A small camera tilts by hand in a rubber damper, and needs end stops at level and at 45 degrees up. Design the piece that turns with the camera and meets the fixed support; 400 a year.

Everything is measured from the tilt axis and from the damper's outer face. That face is a rounded boss of 9.6 x 5.4 mm. Two M2 screws pass through it into the camera, 2.8 mm either side of the axis along the boss's length, and their heads can hold your part.

The fixed support is a 2 mm aluminium web, from 1.3 to 3.3 mm inboard of the boss's face, with a 10 mm hole for the damper. Two notches, 2.7 mm wide, follow a 5.65 mm radius over 45 degrees, on opposite sides. Their ends are round. With the camera level, the boss's length is upright and the notches start straight ahead of the axis and straight behind it; from there the front one runs up and the rear one down. Behind the web lies the damper's soft flange, which must not be cut.

A thumb on the lens gives 10 N at 12 mm from the axis.

The thumb's 0.12 N m becomes 21 N at 5.65 mm, and one tab may take it all. There is little room, so I use thin, strong sheet: quarter-hard 304 stainless, 0.5 mm, laser-cut, bent and blackened.

The middle copies the damper's boss, 9.6 x 5.4 mm, with two 2.2 mm holes, so the camera's own screws hold it and spread their load on the silicone. An arm on each side bends through 90 degrees into a tab 2.6 mm wide. That matches the notch's round ends, with about 0.03 mm to spare at each stop.

The part is 3.5 mm high overall. Its tabs engage 1.7 mm of the web and end 0.3 short of the flange. Only the silicone resists the screws, so turn them no more than half a turn once their heads touch: at 0.4 mm pitch that uses 0.2 of the 0.3. The load bends a tab edgewise: 21 N x 2.15 mm on 0.56 mm³ is 80 MPa. The arm behind it is worse off, because the same load twists it: 21 N x 2.4 mm is 51 N mm, or about 270 MPa of shear in a strip of 2.6 x 0.5 mm. Soft 304, with a yield of about 205, gives way at about 120 in shear, and the arm would stay twisted. Quarter-hard sheet yields at 515 or more, about 300 in shear, and holds. The bends have a 0.5 mm inner radius, equal to the sheet.

The model, in CadQuery:

```python
"""Camera stop. The screw heads bear on its face at z = 0; its tabs stand up."""

import cadquery as cq

M2_CLEAR = 2.2
CAMERA_SCREWS = 5.6
DAMPER_BOSS = (9.6, 5.4, 1.3)
STOP_R, STOP_W, STOP_T, STOP_HIGH = 5.65, 2.6, 0.5, 3.5  # two steel tabs, held by the camera's screws, run in notches of the fixed support
LOW = (True, True, False)

across = 2 * STOP_R + STOP_T

inside = (
    cq.Workplane("XY", origin=(0, 0, STOP_T))
    .box(across - 2 * STOP_T, STOP_W, STOP_HIGH, centered=LOW)
    .edges("|Y and <Z")
    .fillet(STOP_T)
)
tabs = (
    cq.Workplane("XY")
    .box(across, STOP_W, STOP_HIGH, centered=LOW)
    .edges("|Y and <Z")
    .fillet(2 * STOP_T)
    .cut(inside)
)

plate = (
    cq.Workplane("XY")
    .box(DAMPER_BOSS[1], DAMPER_BOSS[0], STOP_T, centered=LOW)
    .edges("|Z")
    .fillet(2.4)
    .faces(">Z")
    .workplane(origin=(0, 0, STOP_T))
    .rarray(1, CAMERA_SCREWS, 1, 2)
    .hole(M2_CLEAR)
)

result = tabs.union(plate)
```
